Each drive wheel of a robotic mower turns on its own short shaft, which takes torque from a gearmotor but must load that gearmotor with nothing else. Distances run inward from the tyre's outer face, in mm.

- Gearmotor: pilot face at 54; Ø10 shaft reaching to 36, with a slotted spring pin ISO 8752 4 x 16 across it at 51.6
- Two bearings, bore 17, at 32–37 and 43–48, a spacer between their inner rings; a 17 x 1 circlip holds the inboard one
- Lip seal for Ø20 at 26–31
- Metal wheel hub at 14–25, hexagon bore 14.06 across flats, held by an M10 x 1.5 flange nut
- Nothing nearer than 1 to the outer face
- Torque 5.9 N m peak; side load 30 N at 102.5 radius
- Wet grass and soil; 40,000 a year

The row of round seats on one axis makes this a bar-turned part. Stainless 303 cuts freely and keeps the seal's track from rusting.

The inboard end is a socket of 10.5 mm, which leaves about 0.25 mm round the motor's shaft, so wheel loads go into the bearings. A 4.1 mm slot suits a solid cross pin of 4 mm, with 0.1 mm of play. It is too narrow for the spring pin: one of nominal 4 mm measures 4.4 to 4.6 mm when free, and the 3 mm that stand out on each side of the motor's shaft open again toward that, up to 0.5 mm over the slot. A wider slot alone would not do, since a pin of 4.6 mm also reaches 51.6 + 2.3 = 53.9 mm, 0.1 mm from the gearmotor's pilot face, which stands still. So the gearmotor's designer is asked to replace the spring pin with a solid dowel, 4 x 16 mm, pressed into a reamed hole in the motor's shaft. Until that is agreed, the slot can't be relied on to take the gearmotor's pin, and the shaft should not be made. At 5.9 N m each side of the pin presses with 5,900 / (2 x 6.6) = 450 N on one wall of the slot; wear there is to be tested.

The 17 mm journal ends in a step at 32 mm for the outboard bearing. The 20 mm seal track ends at 25 mm as the shoulder that the hub is clamped against.

A milled hexagon, 14 mm across flats, drives the hub. It stops 0.5 mm short of the hub's face, so the nut clamps the hub and not the shaft. A relief of 7.8 mm lets the thread run out before the hexagon.

The part in CadQuery (millimetres):

```python
"""Wheel shaft. From the inside out: the slotted socket that the gear motor's pin drives, the circlip's groove, the journal for both bearings, the seal's track, the hexagon, and the thread.
The socket clears the motor's shaft by 0.25 all round.
z = 0 is the tyre's outer face and z points outward, so the brief's distances are negative here."""

import cadquery as cq

WALL = 3
WEB_Z, HUB_FACE = -22, -14
SHAFT_FLAT_D = 16.4
SHAFT_AF = 14
SHAFT_THREAD, RELIEF_D, RELIEF_W = 10, 7.8, 3  # M10 x 1.5 for the wheel nut
JOURNAL_D = 17
BEARING_W = 5
BEARINGS_Z = (-48, -37)
SEAL_D = 20
SHAFT_BACK, SHAFT_END, SOCKET_D, SOCKET_END = -53.5, -1.5, 10.5, -34
SLOT_W = 4.1  # for a solid 4 mm dowel; a spring pin's ends open wider
SLOT_END = -49.3
CIRCLIP_D, CIRCLIP_GROOVE = 16.2, 1.1  # for a DIN 471 ring
SHOULDER_Z, NUT_SEAT = WEB_Z - WALL, HUB_FACE - 0.5

track, journal, seat, thread, bore = (d / 2 for d in (SEAL_D, JOURNAL_D, SHAFT_FLAT_D, SHAFT_THREAD, SOCKET_D))
clip, step = BEARINGS_Z[0], BEARINGS_Z[1] + BEARING_W
socket = [(0, SOCKET_END + 3), (bore, SOCKET_END), (bore, SHAFT_BACK + 0.5), (bore + 0.5, SHAFT_BACK)]
groove = [(journal, clip - CIRCLIP_GROOVE), (CIRCLIP_D / 2, clip - CIRCLIP_GROOVE), (CIRCLIP_D / 2, clip), (journal, clip)]
inner = [(journal - 0.5, SHAFT_BACK), (journal, SHAFT_BACK + 0.5), *groove, (journal, step), (track - 0.5, step), (track, step + 1.4), (track, SHOULDER_Z)]
relief = [(RELIEF_D / 2, NUT_SEAT), (RELIEF_D / 2, NUT_SEAT + RELIEF_W), (thread, NUT_SEAT + RELIEF_W)]
outer = [(seat, SHOULDER_Z), (seat, NUT_SEAT - 0.5), (seat - 0.5, NUT_SEAT), *relief, (thread, SHAFT_END - 1), (thread - 1, SHAFT_END), (0, SHAFT_END)]

hexagon = (
    cq.Workplane("XY", origin=(0, 0, SHOULDER_Z))
    .circle(track)
    .polygon(6, SHAFT_AF, circumscribed=True)
    .extrude(HUB_FACE - SHOULDER_Z)
)
slot = cq.Workplane("XY", origin=(0, 0, SHAFT_BACK)).rect(SEAL_D, SLOT_W).extrude(SLOT_END - SHAFT_BACK)

shaft = (
    cq.Workplane("XZ")
    .polyline(socket + inner + outer)
    .close()
    .revolve(360, (0, 0), (0, 1))
    .cut(hexagon)
    .cut(slot)
)

result = shaft
```
